The hand of a robot wrist tilts ±120° in the forearm's fork and holds the last drive. Datum: wrist centre; x to the tool, y along the tilt axis; mm.

- Fork: inner faces y ±38; 58 bore through the −y side, on the tilt axis; 55 radius free behind.
- Tilt reducer: face y 29, spigot 56, M4 threads every 30° on 48, from 15°; its fixed case, 63 across, reaches in to y 31.5.
- Support bearing: 37 outside, 7 wide, y −27 to −34; must float 1 mm.
- Mitre gears: 32 across, backs 27 from centre.
- Tool reducer: flange 68, seat x 53, body 52, input end x 40, eight M3 on 61.5.
- Tool flange: rim 67.6 across, turns inside the hand from x 67 to 74.
- Air: M8 stem on +y with O-ring recess 12.2 × 1.15; 5 mm pipe on x, its 4 mm end pressed in.
- M5 gauge at x 69.5, M8 × 1 grease plug at x 20, both on +z; gauge notch on −y at x 38.4, z −17.1.
- Peak torque 70 N m. 600 yearly.

Two bores at right angles have to meet exactly, so I make a solid of revolution about the tool axis and then bore it across. 6061 bar keeps the hand light and machines cleanly.

The body is 86 mm in diameter and 116 mm long. Flats at ±36.5 mm leave 1.5 mm to each fork face, and a 36 mm radius at the back keeps the tail inside its room.

The tilt reducer alone places the hand. The bearing opposite sits in a 37 mm H7 seat, 10.5 mm deep, so its outer ring can slide 1 mm.

Of the twelve threads on the reducer, the four toward the tool would run into the front bore, so I use eight. The screws pass through the body from the far side. 70 N m at 24 mm radius is 365 N for each, which friction carries.

A 3 mm drilling along the tilt axis meets the pipe's seat behind the gears, so air crosses from one axis to the other inside the metal.

The part in CadQuery (millimetres):

```python
"""Tilting housing."""

import math
import cadquery as cq

LEAD_IN = 0.5
PRESS = 0.02
PITCH = {3: 0.5, 8: 1.25}
CLEAR = {4: 4.5}
GAUGE = 5
PORT = 8
HAND_R, HAND_HALF, HAND_FRONT = 43, 36.5, 74
A5_FACE, A6_FACE = 29, 67  # the reducers' output faces
MITRE_BACK = 27
BEARING_FLOAT = 1
STEM_D, STEM_THREAD, STEM_SEAL = 8, 12, (12.2, 1.15)  # the air stem's thread, and the recess for the O-ring under its collar
PIPE_LAND = 4
GEAR_FLOOR = 9
A5_OUTPUT, A5_OUTPUT_PCD = 56, 48
A6_CASE_PCD = 61.5


def on_x(x):
    """A plane square to X; its own x is the piece's z."""
    return cq.Workplane(cq.Plane((x, 0, 0), (0, 0, 1), (1, 0, 0)))


def on_y(y, way=1):
    """A plane square to Y that looks along way; its own x is the piece's x."""
    return cq.Workplane(cq.Plane((0, y, 0), (1, 0, 0), (0, way, 0)))


def on_z(z, x=0):
    return cq.Workplane("XY", origin=(x, 0, z))


def polar(r, angle):
    return r * math.cos(math.radians(angle)), r * math.sin(math.radians(angle))


def ring(pcd, count, start=0):
    return [polar(pcd / 2, start + 360 * k / count) for k in range(count)]


def turned(profile, plane, at=((0, 0),)):
    """A half section of (radius, height) corners, revolved about the plane's normal at each place."""
    tool = cq.Workplane("XZ").polyline(profile).close().revolve(360, (0, 0, 0), (0, 1, 0)).val()
    return plane.pushPoints(list(at)).eachpoint(lambda loc: tool.moved(loc), True)


def bore(plane, size, depth):
    """A bearing or pilot bore with a lead-in."""
    r = size / 2
    return turned([(0, 0.2), (r + LEAD_IN + 0.2, 0.2), (r, -LEAD_IN), (r, -depth), (0, -depth)], plane)


def drilled(plane, size, depth, core, deep, at=((0, 0),)):
    """A thread or a reamed fit, with its pilot hole below."""
    return turned([(0, 0.2), (size / 2, 0.2), (size / 2, -depth), (core / 2, -depth),
                   (core / 2, -deep), (0, -deep - 0.18 * core)], plane, at)


def tap(plane, size, depth, at=((0, 0),)):
    return drilled(plane, size, depth, size - PITCH[size], depth + 2 * PITCH[size], at)


A5_GAUGE_R = 42
A5_NOTCH_ANGLE = -24
A6_SEAT, A6_INPUT = A6_FACE - 14, A6_FACE - 27
HAND_SCREWS = [p for p in ring(A5_OUTPUT_PCD, 12, 15) if p[0] < 10]
A6_CASE_RING = ring(A6_CASE_PCD, 8, 22.5)
A6_GAUGE_X = 69.5

# turned body, with the room for the A6 reducer
hand = (
    cq.Workplane("XZ")
    .moveTo(-42, 0)
    .lineTo(-42, HAND_R - 36)
    .threePointArc((-6 - 36 * math.sqrt(0.5), HAND_R - 36 + 36 * math.sqrt(0.5)), (-6, HAND_R))
    .lineTo(HAND_FRONT - 1.5, HAND_R)
    .lineTo(HAND_FRONT, HAND_R - 1.5)
    .lineTo(HAND_FRONT, 34.4)
    .lineTo(A6_SEAT, 34.4)
    .lineTo(A6_SEAT, 26.5)
    .lineTo(A6_SEAT - 0.5, 26)
    .lineTo(A6_INPUT + 1, 26)
    .lineTo(A6_INPUT + 1, 18)
    .lineTo(GEAR_FLOOR, 18)
    .lineTo(GEAR_FLOOR, 0)
    .close()
    .revolve(360, (0, 0, 0), (1, 0, 0))
)

HAND_CUTS = {
    "near flat": on_y(-HAND_HALF, -1).center(17.5, 0).rect(125, 60).extrude(7),
    "bearing seat": bore(on_y(-HAND_HALF, -1), 37, HAND_HALF - MITRE_BACK + BEARING_FLOAT),
    "gear way": on_y(-GEAR_FLOOR, -1).circle(34.5 / 2).extrude(MITRE_BACK + 1 - GEAR_FLOOR),
    "screw seats": on_y(-24, -1).pushPoints(HAND_SCREWS).circle(8 / 2).extrude(13),
    "screw holes": on_y(-24.2).pushPoints(HAND_SCREWS).circle(CLEAR[4] / 2).extrude(24.2 + A5_FACE + 0.2),
    # the cone that a zero gauge's plunger drops into
    "zero notch": turned([(0, 0.2), (1.5, 0.2), (1.5, -0.5), (0, -1.4)],
                         on_y(-HAND_HALF, -1), [polar(A5_GAUGE_R, A5_NOTCH_ANGLE)]),
    "far flat": on_y(HAND_HALF).center(17.5, 0).rect(125, 60).extrude(7),
    "reducer room": on_y(A5_FACE + 1.5).circle(66 / 2).extrude(7),
    "output pilot": bore(on_y(A5_FACE + 1.5), A5_OUTPUT, 1.5),
    "air way": on_y(0).circle(3 / 2).extrude(A5_FACE + 0.2),
    "stem seal": on_y(A5_FACE - STEM_SEAL[1]).circle(STEM_SEAL[0] / 2).extrude(STEM_SEAL[1]),
    "air stem": tap(on_y(A5_FACE - STEM_SEAL[1]), STEM_D, STEM_THREAD),
    "pipe seat": drilled(on_x(GEAR_FLOOR), PIPE_LAND - PRESS, GEAR_FLOOR + 2.5, 3.8, GEAR_FLOOR + 3.5),
    "A6 screws": tap(on_x(A6_SEAT), 3, 8, A6_CASE_RING),
    "A6 gauge": on_z(HAND_R - 9, A6_GAUGE_X).circle(GAUGE / 2).extrude(9 + 0.2),
    "grease ports": on_z(HAND_R - 26, 20).circle(PORT / 2).extrude(26 + 0.2),
}

tools = [solid for cut in HAND_CUTS.values() for solid in cut.solids().vals()]

result = cq.Workplane(obj=hand.val().cut(*tools).clean())
```
